One clamp a year is needed to hold a lift actuator down on the mounting boards of a field gantry. It grips the actuator's tube just under the boards, in the 38 mm gap between two beams. From the tube's axis, with x along the beams: the tube is 30 mm in diameter, with a keel 16 mm wide that reaches 23 mm out at 23° to x, and the boards' underside is level with the beams' tops. Two 4 mm wood screws come down through the boards at x 45, y ±10, and stand 18 mm out below them. The tube may not be drilled. If the carriage lands on an obstacle, the tube is pushed up with as much as the machine's weight, about 180 N.

The hole has to match a round tube with a slanting keel, and only one is needed. Printed PA12 gives that shape without tooling and is tough enough to flex at a slit.

The body is 86 x 37 x 30 mm, which leaves 0.5 mm to each beam. The keel's corner brings the wall down to about 2.8 mm, so I make the grip 30 mm long to spread the pressure. A 2 mm slit opens the end away from the keel, and an M4 screw at x -23 closes it. Its head and nut sit in pockets 24 mm apart, since nothing may stick out toward the beams; the nut's pocket is hexagonal, so it needs no spanner. Between the beams no key can reach the screw's head, so the boards and the clamp go on the tube and the screw is tightened before the actuator is lowered into the gap; to tighten it again, the actuator has to be lifted out.

The other end reaches to x 54 to take the two wood screws, in 3.2 mm holes 20 mm deep. A 0.5 mm chamfer at the top helps it on to the tube. Its grip at 180 N is still to be tested.

CAD program (FreeCAD, mm):

```python
"""Lift clamp."""

import FreeCAD as App
import Part
from FreeCAD import Vector
import math

X, Y, Z = Vector(1, 0, 0), Vector(0, 1, 0), Vector(0, 0, 1)
ENDS = (-1, 1)
LIFT_YAW = 23
LIFT_TUBE = (15, 23, 16)  # radius, depth and width of the limit switch keel
LIFT_CLAMP_SIZE, LIFT_CLAMP_X, NECK_SCREW_AT, TUBE_PINCH_AT, TUBE_PINCH_GRIP, SLIT = (86, 37, 30), 11, (45, 10), (-23, -15), 24, 2
LEAD_IN = 0.5
CLEARANCE = {2.2: 2.4, 2.9: 3.2, 3: 3.4, 4: 4.5, 4.2: 4.5, 5: 5.5, 6: 6.6, 8: 8.4, 10: 10.5}


def drill(at, along, d, depth):
    """A drilled hole with its point."""
    r = d / 2
    hole = Part.makeCylinder(r, depth, at, along)
    tip = Part.makeCone(r, 0, 0.6 * r, at + along * depth, along)
    return hole.fuse(tip)


def rounded_block(length, width, height, radius, x):
    """A block below z = 0, centred on (x, 0), with rounded upright edges."""
    block = Part.makeBox(length, width, height, Vector(x - length / 2, -width / 2, -height))
    upright = [e for e in block.Edges if abs(e.Vertexes[0].Z - e.Vertexes[-1].Z) > height / 2]
    return block.makeFillet(radius, upright)


def tube_section(radius, depth, width, height):
    """An actuator's cover tube with the keel that houses its limit switches."""
    tube = Part.makeCylinder(radius, height, Vector(0, 0, -height))
    keel = rounded_block(depth, width, height, 2, depth / 2)
    return tube.fuse(keel).removeSplitter()


length, width, height = LIFT_CLAMP_SIZE
part = rounded_block(length, width, height, 4, LIFT_CLAMP_X)
part = part.cut(tube_section(*LIFT_TUBE, height).rotated(Vector(0, 0, 0), Z, LIFT_YAW))

# lead-in around the top of the tube's opening
rim = [
    e for e in part.Edges
    if e.BoundBox.ZMin > -0.1 and abs(e.CenterOfMass.x) < 25 and abs(e.CenterOfMass.y) < 16
]
part = part.makeChamfer(LEAD_IN, rim)

part = part.cut(Part.makeBox(length, SLIT, height, Vector(-length, -SLIT / 2, -height)))

# pinch screw: clearance hole, head recess at the front and nut pocket at the rear
pinch_x, pinch_z = TUBE_PINCH_AT
head = Vector(pinch_x, -TUBE_PINCH_GRIP / 2, pinch_z)
nut = Vector(pinch_x, TUBE_PINCH_GRIP / 2, pinch_z)
part = part.cut(Part.makeCylinder(CLEARANCE[4] / 2, width, head, Y))
part = part.cut(Part.makeCylinder(8 / 2, width, head, -Y))
nut_radius = 3.6 / math.cos(math.pi / 6)
corners = [
    nut + X * (nut_radius * math.cos(i * math.pi / 3)) + Z * (nut_radius * math.sin(i * math.pi / 3))
    for i in range(6)
]
pocket = Part.Face(Part.makePolygon(corners + corners[:1])).extrude(Y * width)
part = part.cut(pocket)

for end in ENDS:
    part = part.cut(drill(Vector(NECK_SCREW_AT[0], end * NECK_SCREW_AT[1], 0), -Z, 3.2, 20))

result = part.removeSplitter()
Part.show(result)
```
